At the crown of a folding grappling hook, a cap on the end of the shaft locks four claws, either open or folded. It is carried by an M8 × 1.25 stud whose tip stands 14.2 mm above the cap's lower face, and it must never turn on that stud. Open, the claws' flat heels meet the lower face between 8 and 16 mm from the axis, and the cap squeezes them with about 450 N in all. To free them it lifts 6.25 mm, and the heels then swing up past its edge. Folded, the heels' inner corners stand 16.3 mm from the axis and 5.4 mm above the lower face, and the cap must bar them from swinging inward. Mud and water reach everything. The hook sells 3,000 a year.

Two positions of the heels settle the disc. At 32 mm across it covers the heels' tops when they are open, and passes 0.3 mm inside their corners when they are folded. At 6.5 mm thick, with a 0.5 mm chamfer on top, its straight rim still reaches past the corners at 5.4 mm. A 0.8 mm chamfer below lets the heels swing by with 4.7 mm of lift, well within the 6.25 mm available.

A thread alone could unscrew, so a 3 mm spring pin crosses cap and stud. It needs metal round it, which a hub 16 mm across and 6.7 mm high provides. The pin's centre lies 4.5 mm from the hub's end, leaving 3 mm of metal beyond the hole.

The cap is turned from 304 bar, which suits the wet and needs no hardening at 450 N. Lower face and thread are cut in one chucking, so the face bears squarely on all four heels.

CAD program (FreeCAD, mm):

```python
"""Cap."""

import FreeCAD as App
import Part
from FreeCAD import Vector

THREAD = 8
EDGE = 0.5  # chamfer on turned edges
CROSS_D = 3
CAP_D, CAP_T, CAP_EDGE = 32, 6.5, 0.8
HUB_D, HUB_EDGE, CAP_PIN_H = 16, 1.5, CAP_T + 2.2  # the hub takes the cross pin
HUB_H = CAP_PIN_H + 1.5 * CROSS_D - CAP_T  # it ends 1.5 pin diameters past the pin's centre

profile = [
    (THREAD / 2, 0),
    (THREAD / 2, CAP_T + HUB_H),
    (HUB_D / 2 - HUB_EDGE, CAP_T + HUB_H),
    (HUB_D / 2, CAP_T + HUB_H - HUB_EDGE),
    (HUB_D / 2, CAP_T),
    (CAP_D / 2 - EDGE, CAP_T),
    (CAP_D / 2, CAP_T - EDGE),
    (CAP_D / 2, CAP_EDGE),
    (CAP_D / 2 - CAP_EDGE, 0),
    (THREAD / 2, 0),
]
cap = Part.Face(Part.makePolygon([Vector(r, 0, z) for r, z in profile])).revolve(
    Vector(0, 0, 0), Vector(0, 0, 1), 360
)
cross_hole = Part.makeCylinder(
    CROSS_D / 2, 2 * HUB_D, Vector(-HUB_D, 0, CAP_PIN_H), Vector(1, 0, 0)
)

result = cap.cut(cross_hole)
Part.show(result)
```
